- Last intermediate spindle of a robot servo: it takes torque from a pressed-on wheel and drives the output gear at 31:12.
- Datum: z = 0 at the output gear's underside.
- Output gear: 31 teeth, module 0.6, 20°, profile shift -0.4, from z = 0 to 7 mm, 12.9 mm away.
- Driven wheel: 5 mm bore, hard steel, pressed on from above, from z = 10.9 to 14.9 mm.
- Bushes: 3.02 mm bore, 3 mm long. The lower one's top face is at z = -0.2 mm, the upper one's lower face at z = 15.3 mm.
- Peak torque 2.3 N m, with about 500 N on the lower bush; 52 rpm.
- Greased, indoors; 5,000 a year.

Twelve teeth are cut straight on the spindle, so no bore weakens the pinion. The output gear's shift of -0.4 calls for +0.4 here, which also keeps so few teeth from being undercut. The face is 7 mm, the full width of the mate.

Above the teeth a 6 mm neck, just under the 6.18 mm root diameter, lets the hob run out. Its end is the stop for the wheel. The wheel's seat is a knurl 5.08 mm over the crests, 0.08 mm more than the bore.

The journals are 2.99 mm, with 0.03 mm of play. At the lower shoulder, 500 N × 1.5 mm on that section gives about 290 MPa, which hardened 16MnCr5 carries. The shoulders leave 0.2 mm of end play.

The spindle is turned, knurled, hobbed and case-hardened, with the knurl masked so that its crests can give in the wheel's hard bore. Its journals are ground last, so that distortion in the furnace is taken out.

CAD program (CadQuery, mm):

```python
"""Output pinion."""

from math import acos, cos, pi, radians, sin, tan
import cadquery as cq

LEAD_IN = 0.3


class Gear:
    """An involute gear; the shift is in modules."""

    def __init__(self, teeth, module, shift, width, helix=0):
        self.teeth = teeth
        self.module = module
        self.shift = shift
        self.width = width
        self.helix = helix

    @property
    def pitch_r(self):
        return self.teeth * self.module / cos(radians(self.helix)) / 2

    @property
    def tip_r(self):
        return self.pitch_r + self.module * (1 + self.shift)

    @property
    def root_r(self):
        return self.tip_r - 2.25 * self.module


class Spindle:
    """A pinion cut on its own shaft. From the pinion's outer face, its wheel stops at seat and the far thrust shoulder lies at end."""

    def __init__(self, pinion, wheel, bore, body_d, bush_bore, seat, end):
        self.pinion = pinion
        self.wheel = wheel
        self.bore = bore
        self.body_d = body_d
        self.bush_bore = bush_bore
        self.seat = seat
        self.end = end


PRESSURE_ANGLE, BACKLASH, SHIFT = 20, 0.025, 0.4
SECOND_WHEEL = Gear(32, 0.4, -SHIFT, 3)
SECOND_PINION = Gear(13, 0.5, SHIFT, 4.5)
THIRD_WHEEL = Gear(32, 0.5, -SHIFT, 4)
OUTPUT_PINION = Gear(12, 0.6, SHIFT, 7)
OUTPUT_GEAR = Gear(31, 0.6, -SHIFT, 7)
WHEEL_BORE = 5
KNURL_GRIP = 0.08
NECK_D = 6
LARGE_BORE = 3
JOURNAL_UNDERSIZE = 0.01
JOURNAL_L = 3
PAD_TOP = 2.1
LAND = 0.2
OUTPUT_Z = PAD_TOP + LAND
SECOND_Z = OUTPUT_Z + OUTPUT_GEAR.width + 0.4
TRAIN_TOP = SECOND_Z + SECOND_WHEEL.width + SECOND_PINION.width
THIRD_Z = TRAIN_TOP - THIRD_WHEEL.width
THIRD_SPINDLE = Spindle(OUTPUT_PINION, THIRD_WHEEL, WHEEL_BORE, 4, LARGE_BORE, THIRD_Z - OUTPUT_Z, TRAIN_TOP + LAND - OUTPUT_Z)


def polar(radius, angle):
    return radius * cos(angle), radius * sin(angle)


def turned(*outline):
    """A solid of revolution about Z, from the (radius, z) corners of its section."""
    return cq.Workplane("XZ").polyline(outline).close().revolve(360, (0, 0, 0), (0, 1, 0))


def tooth_outline(gear):
    """Involute teeth with rounded roots; one tooth is centred on +X."""
    alpha, step = radians(PRESSURE_ANGLE), 2 * pi / gear.teeth
    base_r, foot_r = gear.pitch_r * cos(alpha), gear.root_r + 0.3 * gear.module
    thickness = pi * gear.pitch_r / gear.teeth + 2 * gear.shift * gear.module * tan(alpha) - BACKLASH

    def half_angle(radius):
        roll = acos(min(base_r / radius, 1))
        return thickness / 2 / gear.pitch_r + tan(alpha) - alpha - tan(roll) + roll

    radii = [foot_r + (gear.tip_r - foot_r) * k / 5 for k in range(6)]
    outline = cq.Workplane("XY").moveTo(*polar(foot_r, -half_angle(foot_r)))
    for centre in (k * step for k in range(gear.teeth)):
        rising = [polar(r, centre - half_angle(r)) for r in radii]
        falling = [polar(r, centre + half_angle(r)) for r in reversed(radii)]
        outline = (
            outline.spline(rising[1:], includeCurrent=True)
            .threePointArc(polar(gear.tip_r, centre), falling[0])
            .spline(falling[1:], includeCurrent=True)
            .threePointArc(polar(gear.root_r, centre + step / 2), polar(foot_r, centre + step - half_angle(foot_r)))
        )
    return outline.close()


def spindle_ends(spindle, knurl_d, journal_d):
    """The (radius, z) corners of a spindle's two ends, each from its tip to the pinion."""
    r, body, seat = journal_d / 2, spindle.body_d / 2, knurl_d / 2
    top, foot = spindle.end + JOURNAL_L, -LAND - JOURNAL_L
    nose = min(spindle.seat + spindle.wheel.width + seat - body, spindle.end - LAND / 2)  # where the knurl's lead-in begins
    neck = [(NECK_D / 2, spindle.seat), (NECK_D / 2, spindle.pinion.width)] if spindle.seat > spindle.pinion.width else []
    return ([(r - LEAD_IN, top), (r, top - LEAD_IN), (r, spindle.end), (body, spindle.end), (body, nose), (seat, nose + body - seat),
             (seat, spindle.seat), *neck],
            [(r - LEAD_IN, foot), (r, foot + LEAD_IN), (r, -LAND), (body, -LAND), (body, 0)])


spindle = THIRD_SPINDLE

upper, lower = spindle_ends(spindle, spindle.bore + KNURL_GRIP, spindle.bush_bore - JOURNAL_UNDERSIZE)
part = tooth_outline(spindle.pinion).extrude(spindle.pinion.width)
for corners in (upper, lower):
    part = part.union(turned((0, corners[0][1]), *corners, (0, corners[-1][1])))

result = part
```
